This plate closes the bottom of a machine cabinet and ties its frame to the feet. The datum is the cabinet's vertical axis, with x to the right and y to the rear.

- Wall inner faces: a 623 mm radius round the front to 99° each side, then straight to (±559, 453), (±360.6, 998) and across the back.
- Feet below, on seats 40 mm across with a 20 mm bore: (-484, -352), (595, -40), (±530, 437), (±330, 900). A 60 mm wide box tube with 4 mm walls is welded on above each. At the first foot it covers only the inner 26 mm of the seat.
- Load: up to 4.2 kN a foot on uneven ground.
- Two 54 mm tubes pass through at (±111.3, 415.3).
- An M32 × 1.5 hose gland screws in at (-250, 895).
- A 22 mm latch barrel with flats 20 mm apart sits at (45.6, -568.7), its flats at 134° to x. It must not turn.
- Coolant may drip on it. 40 a year.

The frame tubes take the load on their side walls, 26 mm from each foot's axis. The seat's edge lies at 20 mm, so 2.1 kN a side bends the plate over only 6 mm. Where the tube covers just 26 mm of the seat, that is 2,100 × 6 / (26 × 5² / 6) = 116 MPa. 5 mm S235 bears this, and it welds readily to tubes and walls.

Laser cutting gives the whole outline in one pass. It follows the walls' inner faces, so the plate's edge locates the skins for welding. The tube holes are 54.2 mm, 0.1 mm clear all round, close enough to weld. The latch hole is 22.3 mm with flats 20.2 mm apart, and the flats take the key's torque. The gland's hole is threaded M32 × 1.5; 5 mm gives just over three turns. There are no holes over the feet, so their bores stay covered. The plate is painted with the frame.

The model, in OpenSCAD:

```openscad
// Floor plate.

$fn = 96;

BUTTON_HOLE = 22.3;
LATCH_FLATS = 20;  // double-D barrel of a quarter-turn latch
R = 625;
SKIN = 2;
WRAP = 99;  // the round front runs on into the flanks
FLANK = 360;
KINK = 11;  // the cabinet narrows toward the rear
REAR = 1000;
PLATE = 5;  // thickness
DRAIN_AT = [-250, 895];
DRAIN_D = 32;
HOOK_PIN = [602, 7];  // the lower door's latch is turned from under the floor plate
HOOK_R = 40;
HOOK_A = 44;
STATION_R = 430;
LIFT_A = [165, 195];
RACK_TUBE = [54, 2];

function polar(r, a) = [r * sin(a), -r * cos(a)];

HOOK_AT = polar(HOOK_PIN[0], HOOK_PIN[1]) - polar(HOOK_R, HOOK_A);

// Where the right wall leaves the round front, where it kinks and where it ends.
function wall_corners(inset) =
    let (
        start = polar(R - inset, WRAP),
        kink = start + [cos(WRAP), sin(WRAP)] * (FLANK - inset * tan(KINK / 2)),
        end = kink + [cos(WRAP + KINK), sin(WRAP + KINK)]
            * ((REAR - inset - kink[1]) / sin(WRAP + KINK))
    )
    [start, kink, end];

module plan(inset) {
    right = wall_corners(inset);
    polygon(concat(
        [for (a = [-WRAP:WRAP]) polar(R - inset, a)],
        [right[1], right[2]],
        [for (i = [2, 1]) [-right[i][0], right[i][1]]]
    ));
}

// Its flats keep the latch's body from turning.
module latch_cutout() {
    intersection() {
        circle(d = BUTTON_HOLE);
        square([2 * BUTTON_HOLE, LATCH_FLATS + 0.2], center = true);
    }
}

linear_extrude(PLATE)
    difference() {
        plan(SKIN);
        for (a = LIFT_A)
            translate(polar(STATION_R, a))
                circle(d = RACK_TUBE[0] + 0.2);
        translate(HOOK_AT)
            rotate(HOOK_A + 90)
                latch_cutout();
        translate(DRAIN_AT)
            circle(d = DRAIN_D);  // M32 x 1.5
    }
```
